When a short circuit pulls a steel armature down 3.4 mm, this link passes the movement to a breaker's trip bar and keeps the bar insulated from the 400 V conductor below. It slides in a square guide hole that narrows from 4.25 mm at the top to 3.94 mm at its foot, 17.6 mm lower, where it holds the 2.5 mm thick armature by a 2.9 mm square hole; a 4.8 mm spring, giving 7 N at 9.5 mm length, stands on the guide's top 5.1 mm in front of the axis. The armature lands on a steel yoke, whose nearer leg begins 2.4 mm to one side of the axis; the armature's middle lies 5.3 mm to the other side. The 7 mm trip bar lies 6 mm behind the axis and 6.5 mm above the guide, has a 3 mm thick finger reaching 2.4 mm in front of the axis, 2.8 to 7.6 mm to the left, and must turn at least 14°, in 180,000 links a year, three per breaker.

The link is its own insulator, so I mould it in flame-retardant glass-filled PBT.

- **Stem:** square, so its wing stays over the finger. It tapers from 4.1 mm at 0.5° a side, like the guide, which keeps about 0.3 mm of clearance at both ends and lets it leave the mould.
- **Head:** 2.5 mm thick, it reaches forward over the spring. A 3.4 mm peg under it enters the coils.
- **Wing:** it reaches 6.5 mm to the left and presses the finger through a rounded rib, 7.6 mm in front of the bar's axis. At rest the rib hangs 0.8 mm above the finger, so the bar can sit in its own rest position. The other 2.6 mm of stroke turns the bar by asin(2.6 / 7.6) = 20°, above the 14° needed.
- **Foot:** a 2.8 mm square stud passes through the armature and is heat staked to a 4.0 mm head. A 4.4 mm head clears the yoke's leg by only 2.4 - 2.2 = 0.2 mm, but the armature's pull beside the stem can lean it 0.23 mm that way in the guide. If it catches on the leg, the link stops after 2.2 mm and turns the bar only asin(1.4 / 7.6) = 11°, too little to trip the breaker. The 4.0 mm head leaves 0.4 mm to the leg, or 0.17 mm when the link leans, and still covers the armature's hole, which is 3.7 mm across its rounded corners. Before staking, the stud stands 2.1 mm out of the armature, just enough to fill this head; more would squeeze out toward the leg.

The model, in build123d:

```python
"""Armature rod.

Origin: on the rod's axis, at the level of the breaker's back; x to the right, y forward, z up. The guide's top is at z = 55.5.
TRIP_BAR is (y, z) in the breaker, where the rod's axis is at y = -20.5.
"""

from build123d import *

DRAFT = 0.5
LOAD_TOP = 29
TRIP_BAR = (-26.5, 62)
PADDLE_T = 3
IRON_T = 2.5
IRON_TOP = LOAD_TOP + 3
IRON_GAP = 3.4
ROD_FOOT = IRON_TOP + IRON_GAP + IRON_T
ROD_HEAD = 65
ROD_W = 4
ROD_NOSE = 5.1
ROD_STUD = 2.8
ROD_WING = 1.6
ROD_IDLE = 0.8


def outline(*corners, r=0):
    """A polygon of (x, y) or (x, y, radius); r rounds the corners that name no radius."""
    with BuildSketch() as plan:
        Polygon(*[c[:2] for c in corners], align=None)
        for x, y, radius, *_ in [(*c, r) for c in corners]:
            if radius:
                fillet(plan.vertices().sort_by_distance((x, y, 0))[0], radius)
    return plan.sketch


def rect(x0, x1, y0, y1, r=0):
    (x0, x1), (y0, y1) = sorted((x0, x1)), sorted((y0, y1))
    return outline((x0, y0), (x1, y0), (x1, y1), (x0, y1), r=r)


def pad(w, h, at=(0, 0), r=0):
    return rect(at[0] - w / 2, at[0] + w / 2, at[1] - h / 2, at[1] + h / 2, r)


def discs(d, *centres):
    with BuildSketch() as plan:
        with Locations(*centres or [(0, 0)]):
            Circle(d / 2)
    return plan.sketch


def combined(shapes, less=()):
    with BuildSketch() as plan:
        for shape in shapes:
            add(shape)
        for shape in less:
            add(shape, mode=Mode.SUBTRACT)
    return plan.sketch


def prism(plan, start, end, mode=Mode.ADD, plane=Plane.XY):
    extrude(plane.offset(start) * plan, end - start, dir=plane.z_dir, mode=mode)


def drafted(plan, start, end, mode=Mode.ADD, plane=Plane.XY, angle=DRAFT):
    """Extrudes a plan that narrows from start to end, as a mould needs it."""
    solids = [Solid.extrude(face, (0, 0, end - start)) for face in plan.faces()]
    add([plane.offset(start) * s.draft(s.faces().sort_by(Axis.Z)[1:-1], Plane.XY, angle if end > start else -angle) for s in solids], mode=mode)


staked = True

top, stud = ROD_HEAD + 2.5, pad(ROD_STUD, ROD_STUD, r=0.5)
with BuildPart() as rod:
    drafted(pad(ROD_W + 0.1, ROD_W + 0.1, r=0.5), ROD_HEAD, ROD_FOOT)
    prism(combined([rect(-2.4, 2.4, -ROD_W / 2 - 0.05, ROD_NOSE + 2.5, 0.5), rect(-6.5, 0, ROD_WING - 1.3, ROD_WING + 1.3)]), ROD_HEAD, top)
    prism(discs(2, (ROD_WING, TRIP_BAR[1] + PADDLE_T / 2 + ROD_IDLE + 1)), -6.5, -2.7, plane=Plane.YZ)
    prism(discs(3.4, (0, ROD_NOSE)), ROD_HEAD - 2, ROD_HEAD)
    prism(stud, ROD_FOOT - IRON_T, ROD_FOOT)
    if staked:
        prism(discs(4), ROD_FOOT - IRON_T - 1.2, ROD_FOOT - IRON_T)  # clears the yoke's leg even when the rod leans
    else:
        drafted(stud, ROD_FOOT - IRON_T, ROD_FOOT - IRON_T - 2.1, angle=2)  # just fills the staked head

result = rod.part
```
